A long beam is wanted for each side of a 10 t transfer cart, to carry the cross beams between wheels that stand 1,500 mm to one side of its middle and up to 1,700 mm to the other; its worst load is 57 kN, up to 150 mm from its middle. From the middle of the cart's length and the deck's underside, seven cross beams 200 mm deep meet its inner side at 1,730, 1,110 and 535 mm toward one end and 40, 615, 1,145 and 1,855 mm toward the other, each tied into it by a 10 mm rib in line with its web, while its outer side is welded to a flat skirt with 70 mm holes at ±262, ±786 and ±1,310 mm, 60 mm below the deck, for venting and service. Bevelled corner plates meet the skirt's inner face 2,171 mm from the middle, and 100 beams are made a year.

A stock channel 250 × 80 in S235 (GB/T 706, size 25b) suits both neighbours. Its flanges are 12 mm thick on average and its web 9, though the program draws 12 throughout. Its flat back lies on the skirt, and its open side faces the cross beams, where welder and paint gun can reach in.

The worst section is at the vent hole 262 mm from the middle, on the side of the farther wheel, when the load stands off toward it. The moment there is 57 kN × 1.65/3.2 × 1.438 m = 42.3 kN m. The pierced channel, with its 9 mm web, has a modulus of about 240 cm³, so it sees 176 MPa against a yield of 235.

The six holes are 60 mm wide, 10 less than the skirt's. That bares a 5 mm ring of web on which the lap can be sealed by welding. They lie 65 mm above the web's middle and stop about 3 mm short of the fillet at the flange's root.

At 4,320 mm long, the beam ends just short of the corner plates. Sawing and drilling are all it needs.

The part in FreeCAD (millimetres):

```python
"""Main beam, lying on its back: X runs along it from its middle, Y is up when fitted, from the web's middle 125 below the deck, and Z points inward from the skirt.

Web and flanges are drawn 12 thick, without the rolled section's thinner web, taper and fillets.
"""

import FreeCAD as App
import Part
from FreeCAD import Vector

HEIGHT = 450
PLATE = 10
TOP = HEIGHT - PLATE  # underside of the deck
WHEELBASE = 3000
DRIVE_Y = -WHEELBASE / 2
MAIN_SECTION, MAIN_LENGTH = (250, 80, 12), 4320  # channel: depth, flange, wall
MAIN_Z = TOP - MAIN_SECTION[0] / 2
SIDE_HOLE = 60
SIDE_HOLE_Z = 380
MOTOR_OFFSET = 190
MOTOR_Y = DRIVE_Y + MOTOR_OFFSET
SIDE_HOLE_Y = [k * MOTOR_Y / 5 for k in range(-5, 6, 2)]


def channel_section(deep, flange, wall):
    outer = deep / 2
    inner = outer - wall
    points = [
        (-outer, 0),
        (outer, 0),
        (outer, flange),
        (inner, flange),
        (inner, wall),
        (-inner, wall),
        (-inner, flange),
        (-outer, flange),
        (-outer, 0),
    ]
    return Part.Face(Part.makePolygon([Vector(0, y, z) for y, z in points]))


MAIN_HOLES = [(y, SIDE_HOLE_Z - MAIN_Z) for y in SIDE_HOLE_Y]

section = channel_section(*MAIN_SECTION).translated(Vector(-MAIN_LENGTH / 2, 0, 0))
beam = section.extrude(Vector(MAIN_LENGTH, 0, 0))
holes = [
    Part.makeCylinder(SIDE_HOLE / 2, MAIN_SECTION[2] + 2, Vector(x, y, -1))
    for x, y in MAIN_HOLES
]

result = beam.cut(holes)
Part.show(result)
```
